The main brush of a robot vacuum is driven by a gear train at one end, and this part holds the train together. The datum is the motor's axis on the end wall of the brush deck, with outboard positive. The motor stands inboard: 11 W, a 10 mm centring boss and two M2.5 threads at ±8 mm across the gear line. Gears with tip radii of 11.4, 12.4 and 8.2 mm turn at 14, 29 and 48.5 mm, between 2.6 and 9.6 mm outboard. The first two run on 2 mm pins, and the last in a 16 by 5 mm ball bearing, inboard of its teeth, for which the wall has a notch 20 mm wide. The deck has screw holes at (27.3, 19.9) and (53.8, 26.5). At its 0.14 N m peak the train loads the pin at 29 mm with 37 N. A separate lid closes it. 40,000 a year, in dust.

Gear centres must hold while a motor heats the same part, so I choose nylon with 30% glass over ABS. One moulding sets the motor, both pins and the bearing in line.

It is a tray 10.2 mm deep, with a 2 mm floor and 1.8 mm walls that follow the gears as a belt, about 1 mm clear of their tips. The pins are gripped in bosses by 1%. Their other ends go into the lid, so the 37 N is shared between two supports.

The bearing's boss stands 5.5 mm inboard and is 19.6 mm across, so it passes the deck's notch. Its seat is 15.9 mm over a land of 2.5 mm without draft, which gives an even press fit, and a shoulder stops the bearing. A flange reaches up to the deck's two screws. Three ears at the rim take the lid's screws.

CAD program (CadQuery, mm):

```python
"""Roller case."""

from math import acos, asin, cos, pi, radians, sin, tan
import cadquery as cq

WALL = 2.0
DRAFT = 1.0
RIB_DRAFT = 0.6
RIB_BLEND = 0.5
SMALL_BOSS, SMALL_PILOT, SMALL_CLEAR = 4.6, 1.7, 2.4  # for 2.2 thread-forming screws
SIDE_STAGE, IDLER_STAGE, ROLLER_STAGE = (0.5, 12, 44), (0.5, 12, 48), (0.5, 48, 30)
PIN_D = 2
GRIP = 0.99
BEARING_BORE = 15.9
LAND = 2.5
CASE_WALL = 1.8
LAYER_1 = 2.6
ROLLER_MOTOR_SCREW = 8
ROLLER_MOTOR_BOSS = 10


def centres(stage):
    return stage[0] * (stage[1] + stage[2]) / 2


SIDE_PITCH = centres(SIDE_STAGE)
SIDE_LAYER = 3
ROLLER_X = 27
ROLLER_R = 19.5
DECK_PIVOT_Z = 38
DECK_Y = 87
DECK_DEPTH = 10.2
IDLER_PIN, IDLER_Z = SIDE_PITCH + centres(IDLER_STAGE), LAYER_1 + SIDE_LAYER
DECK_L = IDLER_PIN + centres(ROLLER_STAGE)
DECK_TILT = asin((DECK_PIVOT_Z - ROLLER_R) / DECK_L)
DECK_PIVOT_X = ROLLER_X - DECK_L * cos(DECK_TILT)
DECK_HULL = [(0, 12.2), (IDLER_PIN, 13.2), (DECK_L, 9.2)]
DECK_EARS = [(-5, -13.6), (12, 15), (DECK_L + 9.6, 6.4)]
DECK_CASE_SCREWS = [(15, 46), (42, 42)]  # the robot's x (aft) and z (up); DECK_PLANE turns them into this part's x and y

DECK_PLANE = cq.Plane((DECK_PIVOT_X, -DECK_Y, DECK_PIVOT_Z), (cos(DECK_TILT), 0, -sin(DECK_TILT)), (0, -1, 0))


def level(z):
    return cq.Workplane("XY", origin=(0, 0, z))


def hull(circles, z, grow=0):
    """A belt drawn round circles (x, radius) that stand in a row."""
    circles = [(x, r + grow) for x, r in circles]
    turns = [acos((a[1] - b[1]) / (b[0] - a[0])) for a, b in zip(circles, circles[1:])]

    def on(k, t):
        return circles[k][0] + circles[k][1] * cos(t), circles[k][1] * sin(t)

    belt = level(z).moveTo(*on(0, -turns[0]))
    for k, t in enumerate(turns):
        if k:
            belt = belt.threePointArc(on(k, -(turns[k - 1] + t) / 2), on(k, -t))
        belt = belt.lineTo(*on(k + 1, -t))
    belt = belt.threePointArc(on(-1, 0), on(-1, turns[-1]))
    for k in reversed(range(len(turns))):
        belt = belt.lineTo(*on(k, turns[k]))
        if k:
            belt = belt.threePointArc(on(k, (turns[k - 1] + turns[k]) / 2), on(k, turns[k - 1]))
    return belt.threePointArc(on(0, pi), on(0, -turns[0])).close()


def turned(x, *points):
    """A profile (radius, z) revolved about the upright axis at x."""
    return cq.Workplane("XZ", origin=(x, 0, 0)).polyline(points).close().revolve(360, (0, 0, 0), (0, 1, 0))


def deck_case_holes():
    places = [DECK_PLANE.toLocalCoords(cq.Vector(x, -DECK_Y, z)) for x, z in DECK_CASE_SCREWS]
    return [(v.x, v.y) for v in places]


holes = deck_case_holes()

# The screw flange
flange = (
    level(0)
    .polyline([
        (20, 5),
        (holes[0][0] - 4, holes[0][1] + 3),
        (holes[1][0] + 3.5, holes[1][1] + 4),
        (DECK_L + 3, 5),
    ])
    .close()
    .extrude(WALL)
    .edges("|Z")
    .filter(lambda e: e.Center().y > 10)
    .fillet(3)
)

# A tray with the motor's seat at the origin
cavity = (
    hull(DECK_HULL, DECK_DEPTH)
    .extrude(WALL - DECK_DEPTH, taper=RIB_DRAFT)
    .faces("<Z")
    .edges()
    .fillet(RIB_BLEND)
)
ears = level(0).pushPoints(DECK_EARS).circle((SMALL_BOSS + 0.4) / 2).extrude(DECK_DEPTH, taper=RIB_DRAFT)
pilots = level(DECK_DEPTH).pushPoints(DECK_EARS).circle((SMALL_PILOT + 0.1) / 2).extrude(-6, taper=DRAFT)
body = (
    flange
    .union(hull(DECK_HULL, 0, CASE_WALL).extrude(DECK_DEPTH, taper=RIB_DRAFT))
    .union(ears)
    .cut(cavity)
    .cut(pilots)
)

# The place of each gear's pin, the top of its boss, and the pin's foot
for x, top, foot in [(SIDE_PITCH, LAYER_1 - 0.1, 1), (IDLER_PIN, IDLER_Z - 0.1, 1)]:
    body = body.union(level(WALL).center(x, 0).circle(4.4 / 2).extrude(top - WALL, taper=RIB_DRAFT))
    body = body.cut(level(foot).center(x, 0).circle(GRIP * PIN_D / 2).extrude(top - foot))

body = body.cut(level(0).circle((ROLLER_MOTOR_BOSS + 0.1) / 2).extrude(WALL))
body = body.cut(
    level(0)
    .pushPoints([(0, -ROLLER_MOTOR_SCREW), (0, ROLLER_MOTOR_SCREW)])
    .circle(2.7 / 2)
    .extrude(WALL)
)

# The seat of a 688 bearing (8 x 16 x 5) in the gear case's floor
bore_r = BEARING_BORE / 2
mouth_r = bore_r + (WALL - (LAND - 4)) * tan(radians(2 * DRAFT))
boss = turned(DECK_L, (0, 0), (9.8, 0), (9.8 - 5.5 * tan(radians(RIB_DRAFT)), -5.5), (0, -5.5))
bore = turned(
    DECK_L,
    (0, -5.5),
    (6.5, -5.5),
    (6.5, -4),
    (bore_r, -4),
    (bore_r, LAND - 4),
    (mouth_r, WALL),
    (0, WALL),
)
lead_in = turned(DECK_L, (0, 1.3), (7.9, 1.3), (8.5, WALL), (0, WALL))
body = body.union(boss).cut(bore).cut(lead_in)

result = body.cut(level(0).pushPoints(holes).circle(SMALL_CLEAR / 2).extrude(WALL))
```
